This link joins the shoulder and elbow reducers of a handling robot; 400 are needed a year. From the shoulder reducer's axis and mounting face, the elbow axis lies parallel, 400 mm up, with its face 19 mm further outboard. The reducers have 141 and 105 mm pilots, 3 mm deep, with twelve M10 screws on a 100 mm circle and twelve M8 on 72 mm, and pass up to 1,020 and 410 N m. A fixed 30 mm buffer, 111 mm below the shoulder axis and ending 4 mm inboard of the datum face, must stop the link just past 90° back and 160° forward, at up to 36 kN; a 16 mm elbow stop pin, sunk 32 mm, sits 92 mm below the elbow axis and takes 14 kN. A cable clamp needs four M6 threads, 37.5 mm forward and 33.5 back, 177 and 195 mm up, on a face 61 mm outboard. Both reducers open toward the link, which must close in their grease and have M8×1 ports for it.

The link swings, so weight matters, and it must resist bending and twist together. I choose a closed, hollow beam in A356 with 7 mm walls, sand cast because 400 a year will not repay a die.

At the waist it is 94 mm wide and 58 mm deep. A plain box of that size would have a section modulus of about 45,000 mm³, but the outer side's 7° slope and 26 mm rounded edges leave about 35,000, so 1,020 N m causes some 29 N/mm². A hit on the stop can bring 36 × 111 = 4,000 N m, or 114 N/mm², which is to be tested. As cast, A356 yields at about 80 N/mm², so the arm must be heat-treated to T6, which raises that to about 165.

The beam's core is held through four 30 mm holes, plugged later. Both reducer faces look the same way, so one side of the casting carries both joints. With friction of 0.15, each M10 must clamp with 1,020 / (0.05 × 0.15 × 12) = 11 kN.

An arc-shaped rib on the inner side overlaps the buffer by 12 mm. Its two ends set the two limits of travel, and a web backs it where it leaves the beam.

The part in build123d (millimetres):

```python
"""Lower arm. The origin lies on the shoulder axis (J2), 136 mm inboard of the shoulder reducer's mounting face.
x points forward, y inboard, and z up to the elbow axis (J3); sizes along the axes are measured outboard from the origin."""

import functools
import math
from collections import namedtuple
from types import SimpleNamespace
from build123d import *

ARM_LENGTH = 400  # J2 to J3
STOCK = 3  # left on cast faces that are machined
DRAFT = 1.5
LEAD_IN = 0.5
PITCH = {2.5: 0.45, 3: 0.5, 4: 0.7, 5: 0.8, 6: 1, 8: 1.25, 10: 1.5, 12: 1.75}
CLEARANCE = {2.5: 2.9, 3: 3.4, 4: 4.5, 5: 5.5, 6: 6.6, 8: 9, 10: 11}
COUNTERBORE = {2.5: 5, 3: 6, 4: 8, 5: 9.5, 6: 10.5, 8: 14, 10: 17}
PLUG_D = 8
PLUG_PITCH = 1
PLUG_LENGTH = 8
PLUG_COLLAR = 12
MARK_WIDE, MARK_DEEP = 2, 1  # zero marks: those on two neighbouring links line up when the lower arm is upright and the rest level and straight ahead
SHOULDER_THICK = 98
Buffer = namedtuple("Buffer", "d high pin sunk hole")  # a sleeve on a pin: the sleeve's diameter and height, the pin's diameter and depth in its seat, and the knock-out hole under it
J2_BUFFER_R = 111
Reducer = namedtuple("Reducer", "d thick spigot sink pcd first screw screw_length carrier out out_pcd out_screws out_screw out_length hub nose")
J2_REDUCER = Reducer(d=190, thick=32, spigot=160, sink=20, pcd=175, first=15, screw=8, screw_length=65, carrier=141, out=38,
                     out_pcd=100, out_screws=12, out_screw=10, out_length=65, hub=34, nose=26)
J3_REDUCER = Reducer(d=145, thick=27, spigot=118, sink=18, pcd=133, first=0, screw=6, screw_length=65, carrier=105, out=33,
                     out_pcd=72, out_screws=12, out_screw=8, out_length=55, hub=26, nose=20)
CARRIER_SINK = 3
J3_SEAT = 122
J2_FACE, J3_FACE = SHOULDER_THICK + J2_REDUCER.out - CARRIER_SINK, J3_SEAT + J3_REDUCER.out - CARRIER_SINK
ARM_INNER, ARM_PARTING, ARM_OUTER, ARM_SLOPE, ARM_ROUND, ARM_WALL = 140, 156, 198, 7, 26, 7
J2_HUB_R, J3_HUB_R, J2_HUB_TURN, J3_HUB_TURN = 91, 74, 36, 38  # how far each hub's rim turns in toward the beam
ARM_WAIST_Z, ARM_WAIST = 190, [(57, 95), (47, 600), (46, 50)]  # half width and radius at the lower hub, at the waist and at the upper hub
DISH_DEEP, J2_DISH, J3_DISH = 7, (56, 44), (42, 32)  # radii at the rim and at the floor
ARM_STEP, ARM_ROOM, CORE_HOLES_Z, CORE_HOLE = (268, 292), (62, 292), (158, 240), 30
ARM_PLUGS_Z = (80, 281)
J2_GREASE_X, J2_GREASE_Y, J2_GREASE_WAY_X, ARM_TAB = 66, 187, 61, (56, 104, 44, 26)
J2_RIB, J2_RIB_Y, J2_RIB_WIDE = (-81, 11), 120, 18  # its ends, at these angles from the arm's line, meet the buffer
J3_STOP_R = 92
J3_BUFFER = Buffer(d=20, high=26, pin=15, sunk=40, hole=8)
J3_DOG = SimpleNamespace(d=16, sunk=32, high=12, flats=10, root=3)  # the arm's pin, which meets that buffer; its flats lie along the arm
CLAMP_X, CLAMP_SEAT, CLAMP_Z, CLAMP_FOOT_Z, CLAMP_SCREWS_Z, CLAMP_INSIDE, CLAMP_FOOT = 2, 197, (126, 236), (166, 206), (177, 195), 45, 17
SHEET = 2
RIGHT, FRONT = Plane.XZ, Plane.YZ  # seen from the robot's right (x, z), and from its front (y, z)


def polar(radius, angle, centre=(0, 0)):
    return (centre[0] + radius * math.cos(math.radians(angle)), centre[1] + radius * math.sin(math.radians(angle)))


def circle_of(pcd, count, first=0, centre=(0, 0)):
    return [polar(pcd / 2, first + 360 * k / count, centre) for k in range(count)]


def moved(spots, x=0, y=0):
    return [(a + x, b + y, *rest) for a, b, *rest in spots]


def flipped(plane):
    """The plane seen from behind; spots on it go through mirrored()."""
    return Plane(plane.origin, plane.x_dir, -plane.z_dir)


def mirrored(spots):
    return [(a, -b, *rest) for a, b, *rest in spots]


def outline(corners, inset=0):
    """A face through corners (x, y, radius), drawn in by inset."""
    points = [Vector(x, y) for x, y, _ in corners]
    turn = math.copysign(1, sum(a.cross(b).Z for a, b in zip(points, points[1:] + points[:1])))
    arcs = []
    for k, point in enumerate(points):
        come, go = (point - points[k - 1]).normalized(), (points[(k + 1) % len(points)] - point).normalized()
        bend = math.atan2(come.cross(go).Z, come.dot(go))
        left, inward = Vector(-come.Y, come.X), (go - come).normalized()
        point += (left + Vector(-go.Y, go.X)) * (turn * inset / (1 + come.dot(go)))
        radius = max(corners[k][2] - inset * turn * math.copysign(1, bend), min(corners[k][2], 3))
        run = radius * math.tan(abs(bend) / 2)
        arcs.append((point - come * run, point + inward * radius * (1 / math.cos(bend / 2) - 1), point + go * run))
    edges = []
    for before, arc in zip(arcs[-1:] + arcs, arcs):
        edges += [Edge.make_line(before[2], arc[0])] if (arc[0] - before[2]).length > 1e-5 else []
        edges.append(Edge.make_three_point_arc(*arc))
    return Face(Wire(edges))


def band(circles, grown=0):
    """The line that a string takes round circles (centre, radius), which are listed anticlockwise."""
    if len(circles) == 1:
        return Wire.make_circle(circles[0][1] + grown).moved(Pos(*circles[0][0]))
    pairs = list(zip(circles, circles[1:] + circles[:1]))
    normals = [math.degrees(math.atan2(b[1] - a[1], b[0] - a[0]) - math.acos((p - q) / math.dist(a, b))) for (a, p), (b, q) in pairs]
    edges = []
    for ((a, p), (b, q)), come, go in zip(pairs, normals[-1:] + normals, normals):
        edges += [Edge.make_three_point_arc(*(polar(p + grown, angle, a) for angle in (come, come + (go - come) % 360 / 2, go))),
                  Edge.make_line(polar(p + grown, go, a), polar(q + grown, go, b))]
    return Wire(edges)


def box_corners(x0, x1, y0, y1, radius):
    return [(x0, y0, radius), (x1, y0, radius), (x1, y1, radius), (x0, y1, radius)]


def square_corners(side, radius, centre=(0, 0)):
    return moved(box_corners(-side / 2, side / 2, -side / 2, side / 2, radius), *centre)


def prism(plane, corners, start, end, draft=0, inset=0):
    """The outline from start to end along the plane's normal, narrowing toward the end by the draft."""
    near, far = (plane.offset(at) * outline(corners, inset + abs(at - start) * math.tan(math.radians(draft))) for at in (start, end))
    return Solid.make_loft([near.outer_wire(), far.outer_wire()], ruled=True) if draft else Solid.extrude(near, plane.z_dir * (end - start))


def crowned(plane, corners, start, end, draft, radius):
    """A drafted prism with the edge of its narrow end rounded."""
    block = prism(plane, corners, start, end, draft)
    return block.fillet(radius, block.faces().sort_by(Axis(plane.origin, plane.z_dir * (end - start)))[-1].edges())


def spun(points, plane=Plane.XY, radius=0):
    """A solid of revolution about the plane's normal, through (radius, height), with its corners off the axis rounded."""
    face = Face(Wire.make_polygon([(r, 0, z) for r, z in points]))
    if radius:
        face = face.fillet_2d(radius, [corner for corner in face.vertices() if corner.X > 0 and corner.Z > min(z for _, z in points) + 1e-6])
    return Solid.revolve(face, 360, Axis.Z).moved(plane.location)


def rod(plane, spot, d, start, end, draft=0):
    """A round bar from start to end along the plane's normal."""
    far = d / 2 - abs(end - start) * math.tan(math.radians(draft))
    return spun([(0, start), (d / 2, start), (far, end), (0, end)], at_spot(plane, spot))


def at_spot(plane, spot, height=0):
    return Plane(plane.from_local_coords((*spot, height)), plane.x_dir, plane.z_dir)


class Cut(namedtuple("Cut", "kind name on spots d depth through fit pitch size lead_in radial", defaults=(False, False, 0, None, (LEAD_IN, 45), False))):
    """A drilled, tapped or reamed hole, a bore, a pocket, a groove for a seal, a slot along an arc, or a face that is skimmed all over.
    A radial pocket is turned so that its width lies along the line from the plane's origin."""

    def tool(self):
        r, deep = self.d / 2, -self.depth
        if self.kind == "groove":
            return Solid.extrude(Face(band(self.size, r), [band(self.size, -r)]), (0, 0, deep))
        if self.kind == "slot":
            radius, first, last = self.size
            with BuildSketch() as slot:
                SlotArc(Edge.make_three_point_arc(*(polar(radius, angle) for angle in (first, (first + last) / 2, last))), self.d)
            return Solid.extrude(slot.face(), (0, 0, deep))
        if self.kind in ("pocket", "skim"):
            wide, high = self.size
            return Solid.extrude(outline(box_corners(-wide / 2, wide / 2, -high / 2, high / 2, r)), (0, 0, deep))
        wide, angle = self.lead_in
        mouth = [(0, 0), (r + wide, 0), (r, -wide / math.tan(math.radians(angle)))] if self.fit else [(0, 0), (r, 0)]
        if self.through or self.kind == "bore":
            return spun([*mouth, (r, deep), (0, deep)])
        core, end = self.pilot()
        return spun([*mouth, (r, deep), *([] if self.kind == "drill" else [(core / 2, deep), (core / 2, -end)]), (0, -end - 0.18 * core)])

    def pilot(self):
        """Diameter and depth of the hole that is drilled first."""
        if self.kind == "tap":
            return self.d - self.pitch, self.depth + 2 * self.pitch
        return (round(self.d - 0.2, 1), self.depth + 1) if self.kind == "ream" else (self.d, self.depth)

    def within(self, place):
        """The same cut, in the coordinates of the piece that stands at place."""
        return self._replace(on=Plane(place.inverse() * self.on.location))


def drilled(name, on, spots, d, depth, through=True):
    return Cut("drill", name, on, spots, d, depth, through)


def tapped(name, on, spots, d, depth, through=False, pitch=0):
    return Cut("tap", name, on, spots, d, depth, through, pitch=pitch or PITCH[d])


def bored(name, on, spots, d, depth, fit=False, through=False):
    return Cut("bore", name, on, spots, d, depth, through, fit)


def pocket(name, on, spot, size, depth, cutter=20):
    return Cut("pocket", name, on, [spot], cutter, depth, size=size)


def zero_mark(on, spot, size, depth=MARK_DEEP):
    return pocket("zero mark", on, spot, size, depth, MARK_WIDE)


def plug_port(on, spots, depth, above, way=5):
    """A seat for the plug's sealing ring and its thread; in a thick wall a narrower way leads on."""
    seat, thin = bored("plug seats", on.offset(above), spots, PLUG_COLLAR + 1, above), depth < PLUG_LENGTH + 6
    return [seat, tapped("grease ports", on, spots, PLUG_D, depth if thin else PLUG_LENGTH + 1, thin, PLUG_PITCH), *([] if thin else [drilled("grease ways", on, spots, way, depth)])]


def machine(cuts):
    """Takes the cuts out of the part that is being built."""
    for cut in cuts:
        tool = cut.tool()
        add([tool.moved(at_spot(cut.on, (x, y)).location * Rot(0, 0, math.degrees(math.atan2(y, x)) * cut.radial)) for x, y in cut.spots], mode=Mode.SUBTRACT)


class Screws(namedtuple("Screws", "name on spots d length grip")):
    """Socket screws across a joint. on: the face with the threads, looking toward the heads; grip: from there to the heads."""

    def threads(self, through=0):
        return tapped(self.name, self.on, self.spots, self.d, through or math.ceil(self.length - self.grip + 1.6 * PITCH[self.d]), bool(through))

    def holes(self, sunk=0):
        passing = [drilled(self.name, self.on.offset(self.grip), self.spots, CLEARANCE[self.d], self.grip)]
        return [bored(self.name, self.on.offset(self.grip + sunk), self.spots, COUNTERBORE[self.d], sunk), *passing] if sunk else passing

    def deep_holes(self, sunk, counterbore=0):
        """Counterbored from the heads' side, and drilled from the joint."""
        return [bored(self.name, self.on.offset(self.grip + sunk), self.spots, counterbore or COUNTERBORE[self.d], sunk),
                drilled(self.name, flipped(self.on), mirrored(self.spots), CLEARANCE[self.d], self.grip)]

    def places(self):
        return [at_spot(self.on, spot, self.grip).location for spot in self.spots]

    def within(self, place):
        return self._replace(on=Plane(place.inverse() * self.on.location))


def output_screws(size, on):
    """From the motor's side, through the reducer's carrier, into the arm."""
    spots = circle_of(size.out_pcd, size.out_screws, 180 / size.out_screws)
    return Screws("carrier screws", flipped(on), spots, size.out_screw, size.out_length, size.out + size.sink - size.out_screw - 3)


CENTRE = [(0, 0)]
J2_OUTPUT, J3_OUTPUT = RIGHT.offset(J2_FACE + CARRIER_SINK), at_spot(RIGHT, (0, ARM_LENGTH), J3_FACE + CARRIER_SINK)
J2_ARM_SCREWS, J3_ARM_SCREWS = output_screws(J2_REDUCER, J2_OUTPUT), output_screws(J3_REDUCER, J3_OUTPUT)
CLAMP_SCREWS_X = [CLAMP_X + side * (CLAMP_INSIDE / 2 + SHEET + CLAMP_FOOT - 6) for side in (1, -1)]
CLAMP_SCREWS = Screws("clamp screws", RIGHT.offset(CLAMP_SEAT), [(x, z) for x in CLAMP_SCREWS_X for z in CLAMP_SCREWS_Z], 6, 12, SHEET)


def arm_outline():
    """Two round hubs and the waisted beam between them."""
    (low, low_r), (mid, mid_r), (high, high_r) = ARM_WAIST
    j2, j3 = math.radians(J2_HUB_TURN), math.radians(J3_HUB_TURN)
    leaves, meets = J2_HUB_R * math.tan(j2 / 2), ARM_LENGTH - J3_HUB_R * math.tan(j3 / 2)
    front = [(J2_HUB_R, -J2_HUB_R, J2_HUB_R), (J2_HUB_R, leaves, J2_HUB_R), (low, leaves + (J2_HUB_R - low) / math.tan(j2), low_r), (mid, ARM_WAIST_Z, mid_r),
             (high, meets - (J3_HUB_R - high) / math.tan(j3), high_r), (J3_HUB_R, meets, J3_HUB_R), (J3_HUB_R, ARM_LENGTH + J3_HUB_R, J3_HUB_R)]
    return front + [(-x, z, radius) for x, z, radius in front[::-1]]


def arm_body(wall=0):
    """The arm's outside, or with wall the room in it."""
    low, high = ARM_STEP
    with BuildPart() as shape:
        for end, slope, radius in ((ARM_OUTER - wall, ARM_SLOPE, ARM_ROUND - wall), (ARM_INNER + wall, 3, 0 if wall else 8)):
            half = prism(RIGHT, arm_outline(), ARM_PARTING, end, slope, wall)
            add(half.fillet(radius, half.faces().sort_by(Axis.Y)[0 if end > ARM_PARTING else -1].edges()) if radius else half)
        step = [(-ARM_INNER + 1, low - wall, 1), (-J3_FACE + 1, high - wall, 4), (-J3_FACE + 1, 500, 1), (-ARM_INNER + 1, 500, 1)]
        add(prism(FRONT, moved(step, -wall), -100, 100), mode=Mode.SUBTRACT)
    return shape.part


@functools.cache
def arm_room():
    """The hollow of the beam, with the four holes that its core is held by."""
    with BuildPart() as room:
        add(arm_body(ARM_WALL))
        add(prism(RIGHT, box_corners(-100, 100, *ARM_ROOM, 1), 100, 220), mode=Mode.INTERSECT)
        add(clamp_bosses(), mode=Mode.SUBTRACT)
        add([rod(RIGHT, (0, z), CORE_HOLE - 4, 165, 120, DRAFT) for z in CORE_HOLES_Z])
        add([rod(RIGHT, (0, z), CORE_HOLE - 4, 170, 215, DRAFT) for z in ARM_PLUGS_Z])
    return room.part


def clamp_bosses():
    return [prism(RIGHT, box_corners(x - 9, x + 9, *CLAMP_FOOT_Z, 7), ARM_PARTING + 8, CLAMP_SEAT + 2, DRAFT) for x in CLAMP_SCREWS_X]


def stop_rib():
    """An arc on the arm's inner side, whose ends meet the J2 buffer. Behind the beam it stands on a web."""
    near, far, lean = J2_BUFFER_R - J2_RIB_WIDE / 2, J2_BUFFER_R + J2_RIB_WIDE / 2, 1
    wedge = lambda first, last: [(0, 0, 1), *((*polar(2 * far, 90 - angle), 1) for angle in (first, (first + last) / 2, last))]
    root, back = ARM_INNER + 3, ARM_PARTING + 3
    rib = spun([(near - lean, 0), (far + lean, 0), (far, root - J2_RIB_Y), (near, root - J2_RIB_Y)], flipped(RIGHT.offset(root)), 2) & prism(RIGHT, wedge(*J2_RIB), root, J2_RIB_Y - 1, 2)
    disc = spun([(0, ARM_INNER + 1), (far + 2 * lean, ARM_INNER + 1), (far + 3 * lean, ARM_PARTING), (far + 2.5 * lean, back), (0, back)], RIGHT)
    return [rib, *(disc & prism(RIGHT, wedge(J2_RIB[0] - 2, 0), ARM_PARTING, end, 4) for end in (ARM_INNER, back + 1))]


ARM_HUBS = [(0, 0), (0, ARM_LENGTH)]


@functools.cache
def arm_skin():
    with BuildPart() as skin:
        add(arm_body())
        add([rod(RIGHT, ARM_HUBS[0], 2 * J2_HUB_R - 3, ARM_PARTING - 4, J2_FACE - STOCK, 3), rod(RIGHT, ARM_HUBS[1], 2 * J3_HUB_R - 3, ARM_PARTING - 2, J3_FACE - STOCK, 3)])
        for hub, (rim, floor) in zip(ARM_HUBS, (J2_DISH, J3_DISH)):
            add(spun([(0, -1), (rim + 2, -1), (floor, DISH_DEEP), (0, DISH_DEEP)], flipped(at_spot(RIGHT, hub, ARM_OUTER)), 12), mode=Mode.SUBTRACT)
        add(clamp_bosses())
        x, z, wide, high = ARM_TAB
        add([crowned(RIGHT, box_corners(x - wide / 2, x + wide / 2, z - high / 2, z + high / 2, 5), ARM_PARTING, end, 4, 2) for end in (ARM_INNER + 2, ARM_PARTING + 3)])
        add(stop_rib())
    return skin.part


@functools.cache
def arm_casting():
    with BuildPart() as casting:
        add(arm_skin())
        add(arm_room(), mode=Mode.SUBTRACT)
        for hub, face, size in zip(ARM_HUBS, (J2_FACE, J3_FACE), (J2_REDUCER, J3_REDUCER)):
            add(crowned(RIGHT, square_corners(size.nose + 20, size.nose / 2 + 10, hub), face - STOCK - 1, ARM_OUTER - DISH_DEEP - 12, 3, 4), mode=Mode.SUBTRACT)  # grease chamber
    return casting.part


def core_holes(on, spots):
    return [bored("plug seats", on.offset(3), spots, CORE_HOLE + 5, 3), bored("core holes", on, spots, CORE_HOLE, ARM_WALL + 1, through=True)]


ARM_DISH, ARM_INSIDE, ARM_OUTSIDE = RIGHT.offset(ARM_OUTER - DISH_DEEP - 1), flipped(RIGHT.offset(ARM_INNER + 1)), RIGHT.offset(ARM_OUTER - 1)
J3_DOG_SEAT = at_spot(flipped(RIGHT.offset(J3_FACE)), (0, J3_STOP_R - ARM_LENGTH))
ARM_CUTS = [
    bored("J2 face", flipped(RIGHT.offset(J2_FACE - STOCK - 1)), CENTRE, 2 * J2_HUB_R - 4.5, STOCK + 1),
    bored("J2 pilot", flipped(J2_OUTPUT.offset(-CARRIER_SINK)), CENTRE, J2_REDUCER.carrier, CARRIER_SINK, fit=True),
    bored("J3 face", flipped(J3_OUTPUT.offset(-CARRIER_SINK - STOCK - 1)), CENTRE, 2 * J3_STOP_R + J3_BUFFER.d + 6, STOCK + 1),
    bored("J3 pilot", flipped(J3_OUTPUT.offset(-CARRIER_SINK)), CENTRE, J3_REDUCER.carrier, CARRIER_SINK, fit=True),
    J2_ARM_SCREWS.threads(), J3_ARM_SCREWS.threads(),
    bored("stop dog seat", J3_DOG_SEAT, CENTRE, J3_DOG.d, J3_DOG.sunk, fit=True),
    pocket("grease channel", flipped(J2_OUTPUT), (J2_GREASE_WAY_X - 20, 0), (46, 6), 3, 6),
    drilled("grease outlet", flipped(J2_OUTPUT), [(J2_GREASE_WAY_X, 0)], 5, J2_GREASE_Y - J2_FACE - CARRIER_SINK - 11, through=False),
    *core_holes(ARM_INSIDE, mirrored([(0, z) for z in CORE_HOLES_Z])), *plug_port(ARM_DISH, ARM_HUBS, 11, 2),
    bored("outlet seat", RIGHT.offset(ARM_OUTER), [(J2_GREASE_X, 0)], PLUG_COLLAR + 1, ARM_OUTER - J2_GREASE_Y),
    tapped("grease outlet", RIGHT.offset(J2_GREASE_Y), [(J2_GREASE_X, 0)], PLUG_D, 11, pitch=PLUG_PITCH),
    *core_holes(ARM_OUTSIDE, [(0, z) for z in ARM_PLUGS_Z]),
    pocket("clamp seat", RIGHT.offset(CLAMP_SEAT + 3), (CLAMP_X, sum(CLAMP_Z) / 2), (110, CLAMP_Z[1] - CLAMP_Z[0] + 8), 3), CLAMP_SCREWS.threads(),
    zero_mark(flipped(RIGHT.offset(J2_RIB_Y - 1)), (0, -J2_BUFFER_R), (MARK_WIDE, J2_RIB_WIDE + 4), MARK_DEEP + 1),
    zero_mark(flipped(RIGHT.offset(J3_FACE)), (2 - J3_HUB_R, -ARM_LENGTH), (6, MARK_WIDE)),
]
casting = arm_casting()
cuts = ARM_CUTS

with BuildPart() as piece:
    add(casting)
    machine(cuts)

result = piece.part
```
